On a driverless carrier the load rests on two beams above the deck. Each beam needs a support at either end.

- Stand between a foot plate and the beam. The plate's top is 632 mm above the floor, and the beam's underside is at 958 mm.
- The beam is 100 × 100 × 4 mm steel tube, lying across the vehicle. The foot plate is 170 mm across by 256 mm along, 10 mm thick, with a 16 mm hole under the middle of the post.
- Vertical load: up to 5.4 kN, if a beam's whole proof load comes on one end.
- Braking at 1.5 m/s² with 1,000 kg puts 375 N on each support, along the vehicle, 426 mm above the foot plate.
- Indoors, with occasional splashes.
- 400 a year.

Both loads are small for any tube that suits the joints. In 80 × 100 × 4 section, 5.4 kN gives 4 MPa of compression. Braking gives 375 N × 426 mm = 160 N m at the foot, another 4 MPa or so with the 100 mm side along the vehicle.

The beam settles the section. A 100 mm side matches the beam's width, so the faces line up for welding, and the 4 mm wall equals the beam's. The 80 mm side fits on the 170 mm foot plate with 45 mm free on either side for its screws.

The post is sawn square from S235 hollow section to 326 mm, the distance between plate and beam. It needs no vent of its own, because the hole in the foot plate lets the air out during welding.

The model, in CadQuery:

```python
"""Post, upright along z. The origin is at its middle, 795 mm above the floor; x runs across the vehicle."""

import cadquery as cq

DECK_Z = 610
PAD_T = 12
POST_W = 80
BEAM = 100
BEAM_TOP = 1058
STAND_WALL = 4
FOOT_Z = DECK_Z + PAD_T
FOOT_T = 10

width = POST_W
height = BEAM
length = BEAM_TOP - BEAM - FOOT_Z - FOOT_T
wall = STAND_WALL

bore = (
    cq.Workplane("XY")
    .box(width - 2 * wall, height - 2 * wall, length)
    .edges("|Z")
    .fillet(wall)
)

result = (
    cq.Workplane("XY")
    .box(width, height, length)
    .edges("|Z")
    .fillet(2 * wall)
    .cut(bore)
)
```
